- Two of these, one 39 mm above the other, carry a mower's cutting deck so that it rises and sinks without tilting. 60,000 a year.
- Datum: middle of the front pin; x forward, y left.
- Pins: 6 mm steel, along y, at x 0 and x −80. The front pin sits in a bracket 45 mm wide inside. The rear pin sits between two cheeks, at least 44.8 mm apart.
- Swing: 14.5° down to 20.5° up.
- A coil spring, 8 mm thick, runs in the middle plane from the upper front pin to the lower rear pin, and must pass freely.
- Load: the deck weighs 1.1 kg, its centre 38 mm behind the rear pins, and rests on a support 79 mm behind them; reckon with three times its weight in jolts. The cutter's motor adds 0.4 N m about the vertical.
- Play may tilt the deck by half a degree at most.
- Wet clippings, no lubrication.

In a jolt the deck weighs 32 N. Its centre lies 41 mm ahead of the support, which pulls on one link and pushes on the other with 32 × 41 / 39 = 34 N. That is little; play and twist matter more.

So the link is as wide as the bracket allows, 44 mm, which leaves 0.5 mm a side for nylon that swells when wet. It is an H: two side bars of 3.2 mm, joined by a web 2.6 mm thick and 24 mm long in the middle. The windows before and behind the web are 26 mm wide and let the spring through.

Each bar ends in eyes 9 mm long and 11.4 mm thick, bored 6.1 mm. With 0.05 mm in the pins' other seats, the play tilts the deck by at most about 0.3 / 39, or 0.44°.

I mould it in glass-filled nylon, parted in its middle plane. Side pins form the eyes, so both eyes of a pin line up.

CAD program (CadQuery, mm):

```python
"""Float link."""

import cadquery as cq

LINK_L = 80
LINK_W = 44
PIN_D = 6
LINK_EYE_D = PIN_D + 0.1

half = LINK_W / 2
eyes = [(0, 0), (-LINK_L, 0)]


def bar(inset=0):
    """The plan of one arm with its two eye ends, set in by inset."""
    x0, x1 = -LINK_L - 7 + inset, 7 - inset
    x2, x3 = -LINK_L + 7 - inset, -7 + inset
    y0, y1, y2 = 13 + inset, half - 3.2 + inset, half - inset
    return [(x1, y0), (x1, y2), (x0, y2), (x0, y0), (x2, y0), (x2, y1), (x3, y1), (x3, y0)]


side = (
    cq.Workplane("XZ")
    .center(-LINK_L / 2, 0)
    .rect(LINK_L, 8.4)
    .extrude(-30)
    .union(cq.Workplane("XZ").pushPoints(eyes).circle(11.4 / 2).extrude(-30))
)
arm = (
    cq.Workplane("XY", origin=(0, 0, -7))
    .polyline(bar(0.12)).close()
    .workplane(offset=7)
    .polyline(bar()).close()
    .workplane(offset=7)
    .polyline(bar(0.12)).close()
    .loft(ruled=True)
    .intersect(side)
)

web = cq.Workplane("XY").center(-LINK_L / 2, 0).box(LINK_L - 8, LINK_W - 2, 2.6)
pockets = (
    cq.Workplane("XY", origin=(0, 0, -2))
    .pushPoints(eyes)
    .rect(56, 26)
    .extrude(4)
    .edges("|Z")
    .fillet(8)
)
pins = cq.Workplane("XZ", origin=(0, 30, 0)).pushPoints(eyes).circle(LINK_EYE_D / 2).extrude(60)

link = web.union(arm).union(arm.mirror("XZ")).cut(pockets).cut(pins)

result = link
```
